- 4,000 a year, four to a pneumatic centring gripper. Each carries a user's finger and slides 4 mm outward from closed.
- Datum: gripper axis, r = 0; body's rear face, z = 0; jaws closed.
- Guide in the body: T-slot 16.4 wide from z 32 to 39, upper corners R0.5; above it a slot 8.03 wide to z = 44, the body's front, with 0.4 chamfers where it meets the T-slot. Rim at r = 31.
- Drive: a T-shaped wing sloping 38.7° to the axis. Outer face at r = 15.9 where z = 32, nearer the axis further forward. Flange 7.6 wide, 2.88 thick; web 3.6 wide, 2.8 high. It pushes and pulls.
- The same jaws stand at 90° on both sides.
- A cover lies over the nose from z = 43, inside r = 11.5.
- Finger: seat at z = 47, straddling 8 h9; M4 screws at r = 16.5 and 28.5; 3 mm cross key at r = 22.5.
- Load: up to 234 N radially at z = 74. Dry, some dust.

A grip at z = 74 tips the jaw with 234 × 38.5 mm = 9.0 N m about the slot's middle. That calls for hard, accurate guide faces: 16MnCr5, milled from bar, case-hardened, ground on flange and neck, and phosphated.

The flange is 16 wide and 6.94 high, which leaves 0.06 in the slot's height before coating. Its long edges have 0.5 chamfers that clear the slot's corner radii. Run-outs 0.2 deep beside the neck's foot let the grinding wheel pass.

The slanted T-groove is 8.4 wide and 3 deep, with lips 2.5 thick that take the closing pull. It is milled to size and runs as hardened, so it has 0.12 of play on the wing.

The flange's nose is mitred at 45°, so four jaws can close together. Inside r = 12 the neck is cut down to z = 42.7, to slide under the cover.

The model, in OpenSCAD:

```openscad
// Jaw.

$fn = 96;
eps = 0.01;

BODY_L = 44;
PLATE_T = 1;
PLATE_Z = BODY_L - PLATE_T;
THREADS = [[0.5, 2.5], [0.7, 3.3], [0.8, 4.2], [1.0, 5.0]];  // pitch and core diameter, from M3 up
DRILL_POINT = 118;
JAW_INNER_R = 12;
JAW_L = 21;
JAW_TOP_Z = 47;
JAW_OUTER_R = JAW_INNER_R + JAW_L;
SLOT_Z = 32;
SLOT_H = 7;
JAW_PLAY = 0.06;  // 0.03 once coated
NECK_W = 7.97;  // 8 h9, which the finger straddles
FLANGE_W = 16;
FLANGE_Z0 = SLOT_Z + JAW_PLAY / 2;
FLANGE_Z1 = SLOT_Z + SLOT_H - JAW_PLAY / 2;
JAW_CHAMFER = 0.5;
FINGER_M = 4;
FINGER_DEPTH = 8;
FINGER_PITCH = 12;
FINGER_SINK_D = 5;
KEY_W = 3;  // 3 H9 cross slot for the finger's key
KEY_DEPTH = 2;
KEY_R = JAW_INNER_R + JAW_L / 2;
FINGER_RS = [KEY_R - FINGER_PITCH / 2, KEY_R + FINGER_PITCH / 2];
NECK_RELIEF_W = 0.7;  // run-out for the grinding wheel
NECK_RELIEF_DEPTH = 0.2;
ROOT_W = NECK_W + 0.3;  // the strip at the neck's foot that the wheel leaves
ROOT_H = 0.1;
NOSE_R = 5.5;
NECK_NOSE_R = 9;
NOSE_MITRE = 0.5;
NOSE_TOP_Z = PLATE_Z - 0.3;
NECK_LEAD_W = 0.4;  // leads the neck into its slot
NECK_LEAD_L = 0.7;
WEDGE_RATIO = 0.8;  // jaw travel to piston travel
WEDGE_ANGLE = atan(WEDGE_RATIO);  // from the axis
WEDGE_R = 16;  // the outer face's radius at the floor of the T-slot
GROOVE_W = 8.4;  // the jaw's T-groove
GROOVE_H = 3;
MOUTH_W = 4.2;
LIP_T = 2.5;

// The length of a twist drill's point.
function point_length(d) = d / 2 / tan(DRILL_POINT / 2);

function drill_depth(m, depth) = depth + 3 * THREADS[m - 3][0];

// A solid of revolution about Z from [diameter, z] corners.
module turned(profile) {
    rotate_extrude()
        polygon([for (p = profile) [p[0] / 2, p[1]]]);
}

// A blind tapped hole with a countersunk mouth, from z = 0 down.
module tapped_hole(m, depth, sink_d) {
    core = THREADS[m - 3][1];
    deep = drill_depth(m, depth);
    turned([
        [0, eps], [sink_d, eps], [sink_d, 0], [m, (m - sink_d) / 2], [m, -depth],
        [core, -depth], [core, -deep], [0, -deep - point_length(core)]
    ]);
}

// The wedge's section, square to its slope. Its -x runs from the outer face into the cam, and its y across the wing.
module wedge_section() {
    translate([-GROOVE_H, -GROOVE_W / 2])
        square([GROOVE_H, GROOVE_W]);
    translate([-GROOVE_H - LIP_T - eps, -MOUTH_W / 2])
        square([GROOVE_H + LIP_T + eps, MOUTH_W]);
    translate([-GROOVE_H - LIP_T - JAW_L, -FLANGE_W])
        square([JAW_L, 2 * FLANGE_W]);
}

// A whole outline from the corners on its +Y side.
function mirrored(side) = concat(
    [for (p = side) [p[0], -p[1]]],
    [for (i = [len(side) - 1 : -1 : 0]) side[i]]
);

// The jaw's flange from the front, with mitres that clear the neighbouring jaws.
module flange_plan(outer_r = JAW_OUTER_R) {
    polygon(mirrored([
        [NOSE_R, NOSE_R - NOSE_MITRE],
        [FLANGE_W / 2 + NOSE_MITRE, FLANGE_W / 2],
        [outer_r, FLANGE_W / 2]
    ]));
}

// The jaw's neck from the front, with a lead-in on each side of its nose.
module neck_plan() {
    polygon(mirrored([
        [NECK_NOSE_R, NECK_W / 2 - NECK_LEAD_W],
        [NECK_NOSE_R + NECK_LEAD_L, NECK_W / 2],
        [JAW_OUTER_R, NECK_W / 2]
    ]));
}

// Flange; the chamfer round its nose leads it under the slot's lips
module flange() {
    hull() {
        // Underside, chamfered along its sides only
        translate([0, 0, FLANGE_Z0])
            linear_extrude(eps)
                intersection() {
                    flange_plan();
                    translate([0, -FLANGE_W / 2 + JAW_CHAMFER])
                        square([2 * JAW_OUTER_R, FLANGE_W - 2 * JAW_CHAMFER]);
                }
        translate([0, 0, FLANGE_Z0 + JAW_CHAMFER])
            linear_extrude(FLANGE_Z1 - FLANGE_Z0 - 2 * JAW_CHAMFER)
                flange_plan();
        // Top, chamfered all round but for the outer end
        translate([0, 0, FLANGE_Z1 - eps])
            linear_extrude(eps)
                offset(delta = -JAW_CHAMFER)
                    flange_plan(JAW_OUTER_R + JAW_CHAMFER);
    }
}

// Neck with chamfered pads, and a run-out along each side of its foot
module neck() {
    difference() {
        union() {
            hull() {
                translate([0, 0, FLANGE_Z1 - eps])
                    linear_extrude(JAW_TOP_Z - JAW_CHAMFER - FLANGE_Z1 + eps)
                        neck_plan();
                translate([JAW_INNER_R, -NECK_W / 2 + JAW_CHAMFER, JAW_TOP_Z - eps])
                    cube([JAW_L, NECK_W - 2 * JAW_CHAMFER, eps]);
            }
            translate([NECK_NOSE_R, -ROOT_W / 2, FLANGE_Z1 - eps])
                cube([JAW_OUTER_R - NECK_NOSE_R, ROOT_W, ROOT_H + eps]);
        }
        for (y = [-NECK_W / 2, NECK_W / 2])
            translate([0, y - NECK_RELIEF_DEPTH, FLANGE_Z1 + ROOT_H])
                cube([2 * JAW_OUTER_R, 2 * NECK_RELIEF_DEPTH, NECK_RELIEF_W]);
    }
}

difference() {
    union() {
        flange();
        neck();
    }

    // Step under the end plate, with a lead-in for the cam's wing; the cross slot between the pads
    translate([0, -FLANGE_W / 2, NOSE_TOP_Z])
        cube([JAW_INNER_R, FLANGE_W, JAW_L]);
    translate([NECK_NOSE_R, 0, NOSE_TOP_Z])
        rotate([90, 0, 0])
            linear_extrude(2 * NECK_W, center = true)
                circle(JAW_CHAMFER, $fn = 4);
    translate([KEY_R - KEY_W / 2, -FLANGE_W / 2, JAW_TOP_Z - KEY_DEPTH])
        cube([KEY_W, FLANGE_W, KEY_DEPTH + eps]);

    // Slanted nose with its T-groove
    translate([WEDGE_R, 0, SLOT_Z])
        rotate([0, -WEDGE_ANGLE, 0])
            linear_extrude(2 * JAW_L, center = true)
                wedge_section();

    // Threads for the finger
    for (r = FINGER_RS)
        translate([r, 0, JAW_TOP_Z])
            tapped_hole(FINGER_M, FINGER_DEPTH, FINGER_SINK_D);
}
```
